On top of a cleaning robot's squeegee, one part leads the dirty water into the hose and also carries a small wheel behind the squeegee. 120 a year.

Datum: the suction hole's axis and the squeegee's flat top, 38 mm above the floor; y points astern, in mm.
- Hole: 25 across. Tapped M5 holes at x ±68, y −9 and x ±34, y 12.
- Hose cuff: fits a 32 mm spigot, 20 deep. The hose leaves to the left, turned 18° forward, with its axis 31 above the datum.
- Blade and clamp band stand from y 22 to 27, level with the datum. Don't touch them.
- Wheel: 48 across, 32 wide, axle at y 53, 14 below the datum, on a 6 mm bolt with a 45 mm shoulder.
- Load, taken by the wheel: a foot, 800 N upright, or the drives' peak thrust when the robot backs into a wall, 800 N forward at axle height.
- Dirty water with grit and detergent.

An elbow and a wheel fork have to share one small foot, at an odd angle. At 120 a year that doesn't pay for a mould, so the part is printed in PA12 powder, which stands up to water and detergent.

The duct keeps a 25 mm bore all the way round its bend, so grit finds no step. The outside is 32 mm for the cuff, which leaves a 3.5 mm wall.

The foot is 10 mm thick on four screws. The fork's arms pass 2 mm over the blade and drop behind it to the axle. They stand 33.6 mm apart for the 32 mm wheel and 44.4 mm over their outsides, so the bolt's 45 mm shoulder doesn't pinch them. A web ties both arms to the elbow.

With a foot's 800 N at the axle, the arms are weakest just behind the web: 800 × 26 / 1,217 = 17 MPa, about a third of what PA12 bears. The thrust loads them harder, at the knee where they turn down and are 20.6 mm deep: 800 × 22 / 764 from bending and 458 / 222 from compression make 25 MPa, about half of what PA12 bears.

The part in CadQuery (millimetres):

```python
"""Suction port. The hose elbow, with the fork of the rear wheel; a web ties the fork's two arms to the elbow.
The origin lies on the squeegee's flat top, 417 mm ahead of the suction hole's axis: take 417 off y to get the brief's y."""

import cadquery as cq

CLEAR = {3: 3.4, 4: 4.5, 5: 5.5, 6: 6.6, 8: 9}
BLADE_H = 38
PORT_Y = 417
PORT_D = 25
PORT_SCREWS = (68, 408)
PORT_TURN = -18
PORT_T, PORT_RISE, FORK_H, FORK_T, FORK_SCREWS = 10, 11, 28, 5.4, (34, 429)  # the rear wheel's fork bears the drives' peak thrust, or a foot
OMNI_D = 48
OMNI_Y = 470
OMNI_AXLE_L = 45
PIPE_D = 32
SIDES = (-1, 1)


def pairs(*spots):
    """Each spot on both sides of the centre line."""
    return [(s * x, *rest) for s in SIDES for x, *rest in spots]


PORT_BEND = 20


def port_duct(d, extra):
    rise = cq.Workplane("XY", origin=(0, 0, -extra)).circle(d / 2).extrude(PORT_RISE + extra)
    bend = cq.Workplane("XY", origin=(0, 0, PORT_RISE)).circle(d / 2).revolve(90, (PORT_BEND, 0, 0), (PORT_BEND, 1, 0))
    outlet = cq.Workplane("YZ", origin=(PORT_BEND, 0, PORT_RISE + PORT_BEND)).circle(d / 2).extrude(24 + extra)
    duct = rise.union(bend).union(outlet)
    return duct.rotate((0, 0, 0), (0, 0, 1), PORT_TURN).translate((0, PORT_Y, 0))


axle, root, edge = (OMNI_Y, OMNI_D / 2 - BLADE_H), PORT_Y + 12, PORT_Y + 21
arm_x = OMNI_AXLE_L / 2 - 3


def fork_arm(x):
    """One arm of the fork, centred on x."""
    bends = [
        (edge + 16, FORK_H, 10),
        (axle[0] + 12, axle[1] + 2, 8),
        (axle[0] + 6, axle[1] - 10, 6),
        (axle[0] - 14, axle[1] - 10, 6),
        (edge + 9, 2, 2),
    ]
    outline = [(root, 0), (root, FORK_H), *[(y, z) for y, z, _ in bends], (edge, 2), (edge, 0)]
    arm = (
        cq.Workplane("YZ", origin=(x - FORK_T / 2, 0, 0))
        .polyline(outline).close()
        .moveTo(*axle).circle(6.3 / 2)
        .extrude(FORK_T)
    )
    for y, z, radius in bends:
        arm = arm.edges(cq.selectors.NearestToPointSelector((x, y, z))).fillet(radius)
    return arm


port = (
    cq.Workplane("XY")
    .polyline([
        (-78, PORT_SCREWS[1] - 11),
        (78, PORT_SCREWS[1] - 11),
        (78, PORT_SCREWS[1] + 12),
        (42, edge),
        (-42, edge),
        (-78, PORT_SCREWS[1] + 12),
    ])
    .close()
    .extrude(PORT_T)
    .edges("|Z").edges("<X or >X").fillet(6)
)
for s in SIDES:
    port = port.union(fork_arm(s * arm_x))
web = cq.Workplane("XY", origin=(0, root, 2)).box(2 * arm_x, edge + 6 - root, FORK_H - 2, centered=(True, False, False))
port = port.union(web).union(port_duct(PIPE_D, 0)).cut(port_duct(PORT_D, 1))
screws = cq.Workplane("XY").pushPoints(pairs(PORT_SCREWS, FORK_SCREWS)).circle(CLEAR[5] / 2).extrude(PORT_T)

result = port.cut(screws)
```
